Each carbon brush of a small motor slides in a plastic box with a coil spring behind it. Your part closes the box's outer end and takes the spring's push of about 2.4 N. It goes on by hand after the brush, with no tool.

Measure outward from the motor's axis. The box ends at 26.2 mm. It is 9.4 mm wide outside, and its tunnel is 6.2 mm wide and 7.2 mm high. Both side walls have a groove, 0.5 mm deep, from 15.8 to 18 mm. The spring is 4.5 mm across and should be held at 25.4 mm. The brush's copper braid leaves through the wall above the tunnel, which must stay open. A steel can with an inside radius of 28.25 mm slides over everything afterwards. It gets hot and sees sparks. Two per motor, 40,000 a year.

A clip shaped like a U does it in one moulding. Its back is 1.1 mm thick and ends at 27.3 mm, so the can passes over it and then keeps it from coming off.

A plug 6 mm wide and 0.8 mm deep enters the tunnel, centres the cap and holds the spring at 25.4 mm. Two arms run down the box's sides and end in hooks that drop 0.4 mm into the grooves. The arms are 1.1 mm thick and bend over about 8 mm, so snapping on strains them by roughly 1 per cent, which PA6 takes easily. The hooks have sloped tips to ride up the box.

The cap is 7 mm high, no more than the tunnel, so the wall with the braid stays free. The V0 grade is for the sparks.

The part in CadQuery (millimetres):

```python
"""Brush cap. X runs outward from the motor's axis; z = 0 is the tunnel's floor, and the wall with the braid lies toward -Z.
It is pushed onto its box behind the spring until its hooks snap in; the can then shuts it in"""

import math

import cadquery as cq

SLIP = 0.05  # gap between each arm and the box's side
MOULD_DRAFT = 0.7
BRUSH_W = 6
BRUSH_H = 7
BRUSH_PLAY = 0.2
BOX_WALL = 1.6
BOX_END_R = 26.2
BRUSH_CAP_T, BRUSH_CAP_PLUG, CATCH_R, CATCH_L, CATCH = 1.1, 0.8, 18, 1.8, 0.4


def level(z):
    return cq.Workplane("XY", origin=(0, 0, z))


BOX_W = BRUSH_W + BRUSH_PLAY

inside, plug, back = BOX_W / 2 + BOX_WALL + SLIP, BRUSH_W / 2, BOX_END_R + BRUSH_CAP_T
half = [(BOX_END_R - BRUSH_CAP_PLUG, plug - 0.3), (BOX_END_R - BRUSH_CAP_PLUG + 0.3, plug), (BOX_END_R, plug), (BOX_END_R, inside), (CATCH_R, inside), (CATCH_R, inside - CATCH - SLIP),
        (CATCH_R - 0.4, inside - CATCH - SLIP), (CATCH_R - CATCH_L, inside + 0.1), (CATCH_R - CATCH_L, inside + BRUSH_CAP_T), (back - 0.5, inside + BRUSH_CAP_T), (back, inside + BRUSH_CAP_T - 0.5)]

# the draft keeps every corner sharp, the inner ones too
top = level(-BRUSH_PLAY / 2).polyline([(x, -y) for x, y in half] + half[::-1]).close().val()
bottom = top.offset2D(-BRUSH_H * math.tan(math.radians(MOULD_DRAFT)), "intersection")[0].translate(cq.Vector(0, 0, -BRUSH_H))
cap = cq.Solid.makeLoft([top, bottom])

result = cq.Workplane(obj=cap)
```
